- Takes the motor's torque into a robot joint's planetary gears: 2.2 N m at peak, 3,180 rpm at most.
- Levels run back from the shaft's front end.
- Front bearing: 5 mm bore, 4 mm wide, its rear face at 3.9. Its inner ring must be clamped from the front, once the rotor is in.
- Three planets: 34 teeth, module 0.5, 20°, at 11.75 mm from the axis, level 5.3 to 12.3. The ratio needs 12 teeth here.
- Rotor disc: 5.05 mm bore from level 12.7 to 18.6, then 5 mm to 23.2, with a 1.5 mm cross slot centred at 22.5.
- Encoder pinion: 5.05 mm bore behind the disc, up to 3.3 mm deep.
- Greased at the gears, no service for life.
- 1,500 a year.

Twelve teeth of module 0.5 leave a root of only 5.25 mm, too little for a bore, so gear and shaft are one piece. At 2.2 N m each mesh carries 2.19 / (3 × 0.003), or about 240 N, on small flanks. Hence 16MnCr5: turned, drilled and hobbed soft, then the teeth case-hardened and the journals ground.

Standard teeth would sit at 11.5 mm from the planets. A profile shift of +0.5 fills the gap to 11.75 mm and avoids undercut. The tips are cut back to 7.3 mm, so that they don't end too sharp.

The teeth run from 3.9 to 12.7 mm, and their ends serve as shoulders for bearing and disc. The nose stops 0.1 mm short of the bearing's front face, so a washer and a screw in the M2.5 thread clamp the ring. The tail is 5.02 mm for a light press. A 1.5 mm cross hole takes a pin, with 2,190 / 5 = 438 N on each side.

The part in CadQuery (millimetres):

```python
"""Sun shaft. The nose screw clamps its bearing's inner ring on the ends of the teeth.
Origin: middle of the nose's end, with +z to the front, so the brief's levels are negative z here"""

import math
import cadquery as cq

FLANGE_D = 30
RECESS_D = 13
EDGE, LEAD_IN = 0.2, 0.3
PRESS_SMALL = 0.02
JOURNAL_SLIP = 0.01
PITCH = {2: 0.4, 2.5: 0.45, 3: 0.5, 4: 0.7}  # ISO 261 coarse threads
DRILL_POINT = 140
FRONT_BEARING = (FLANGE_D, 42, 7)
NOSE_BEARING = (5, RECESS_D, 4)
MODULE, PRESSURE_ANGLE = 0.5, 20
SUN_TEETH = 12
SUN_SHIFT, SUN_TIP_D = 0.5, 7.3  # the shift closes the sun's mesh at the ring's centre distance; its tips are cut back to a land of 0.28
SUN_BACKLASH = 0.02
NOSE_SHOULDER = 1
NOSE_SHORT = 0.1
SHAFT_D, SUN_W, SUN_L, SUN_CHAMFER, SUN_THREAD = NOSE_BEARING[0], 8.8, 25.7, 0.5, 5.3  # M2.5 in the nose
CROSS_PIN_D = 1.5
DISC_BOSS_H = 2
LIP_T = 0.5
Z_SEAL = -2.3  # Z_ values are measured from the actuator's mounting face, 4.9 in front of the nose's end; most are the rear face of their part
Z_FRONT_BEARING = Z_SEAL - LIP_T - FRONT_BEARING[2]
Z_DISC = -26.1
Z_GEAR_FRONT = Z_FRONT_BEARING
Z_NOSE_BEARING = Z_GEAR_FRONT + NOSE_SHOULDER
Z_NOSE_WASHER = Z_NOSE_BEARING + NOSE_BEARING[2]
Z_NOSE = Z_NOSE_WASHER - NOSE_SHORT
Z_CROSS_PIN = Z_DISC - DISC_BOSS_H + CROSS_PIN_D / 2
NOSE_JOURNAL = NOSE_BEARING[0] - JOURNAL_SLIP
SUN_NOSE = Z_NOSE - Z_NOSE_BEARING


def polar(radius, angle):
    return radius * math.cos(math.radians(angle)), radius * math.sin(math.radians(angle))


def chamfered(corners):
    """(diameter, z) corners; one with a third number gives the two ends of a chamfer of that size."""
    points = []
    for k, (d, z, *size) in enumerate(corners):
        if not size:
            points.append((d, z))
            continue
        for other in (corners[k - 1], corners[(k + 1) % len(corners)]):
            part = size[0] / math.hypot((other[0] - d) / 2, other[1] - z)
            points.append((d + (other[0] - d) * part, z + (other[1] - z) * part))
    return points


def turned(*corners):
    """A round piece: half its section, revolved about Z."""
    half = cq.Workplane("XZ").polyline([(d / 2, z) for d, z in chamfered(corners)]).close()
    return half.revolve(360, (0, 0, 0), (0, 1, 0))


def drill_tip(d):
    return d / 2 / math.tan(math.radians(DRILL_POINT / 2))


def tapped_hole(d, depth):
    """A blind thread below z = 0; the tap drill goes three pitches deeper."""
    core, floor = d - PITCH[d], -depth - 3 * PITCH[d]
    return turned((0, 0), (d + 2 * EDGE, 0), (d, -EDGE), (d, -depth), (core, -depth), (core, floor), (0, floor - drill_tip(core)))


def tip_d(teeth, shift=0):
    return MODULE * (teeth + 2 + 2 * shift)


def involute(teeth, backlash, shift=0, outer=None):
    """An involute outline with a tooth on +x."""
    pressure = math.radians(PRESSURE_ANGLE)
    outer = (outer or tip_d(teeth, shift)) / 2
    inner = (tip_d(teeth, shift) - 4.5 * MODULE) / 2
    base = MODULE * teeth / 2 * math.cos(pressure)
    at_base = (math.pi / 2 + 2 * shift * math.tan(pressure) - backlash / MODULE) / teeth + math.tan(pressure) - pressure
    first, last = (math.sqrt(max(r / base, 1) ** 2 - 1) for r in (inner, outer))
    rolls = [first + (last - first) * k / 4 for k in range(5)]
    flank = [(base * math.hypot(1, t), math.degrees(at_base - t + math.atan(t))) for t in rolls]
    foot, step = flank[0][1], 360 / teeth
    gear = cq.Workplane("XY").moveTo(*polar(inner, -foot))
    for middle in (k * step for k in range(teeth)):
        rising = [polar(r, middle - half) for r, half in flank]
        falling = [polar(r, middle + half) for r, half in reversed(flank)]
        if inner < base:
            gear = gear.lineTo(*rising[0])
        gear = (
            gear.spline(rising[1:], includeCurrent=True)
            .threePointArc(polar(outer, middle), falling[0])
            .spline(falling[1:], includeCurrent=True)
        )
        if inner < base:
            gear = gear.lineTo(*polar(inner, middle + foot))
        gear = gear.threePointArc(polar(inner, middle + step / 2), polar(inner, middle + step - foot))
    return gear.close()


def tip_relief(tip, z, chamfer):
    """What a chamfer takes off the ends of the teeth, so that they find their mesh. A negative one runs toward -z."""
    return turned((tip - 2 * abs(chamfer), z), (tip + 2 * abs(chamfer), z), (tip + 2 * abs(chamfer), z + 2 * chamfer))


tail, rear = SHAFT_D + PRESS_SMALL, -SUN_NOSE - SUN_W
shaft = turned((0, 0), (NOSE_JOURNAL, 0, LEAD_IN), (NOSE_JOURNAL, rear), (tail, rear), (tail, -SUN_L, LEAD_IN), (0, -SUN_L))
cross_pin = (
    cq.Workplane("YZ", origin=(0, 0, Z_CROSS_PIN - Z_NOSE))
    .circle(CROSS_PIN_D / 2)
    .extrude(SHAFT_D, both=True)
)
sun = (
    involute(SUN_TEETH, SUN_BACKLASH, SUN_SHIFT, outer=SUN_TIP_D)
    .extrude(-SUN_W)
    .translate((0, 0, -SUN_NOSE))
    .cut(tip_relief(SUN_TIP_D, -SUN_NOSE, -SUN_CHAMFER))
    .union(shaft)
    .cut(tapped_hole(2.5, SUN_THREAD))
    .cut(cross_pin)
)

result = sun
```
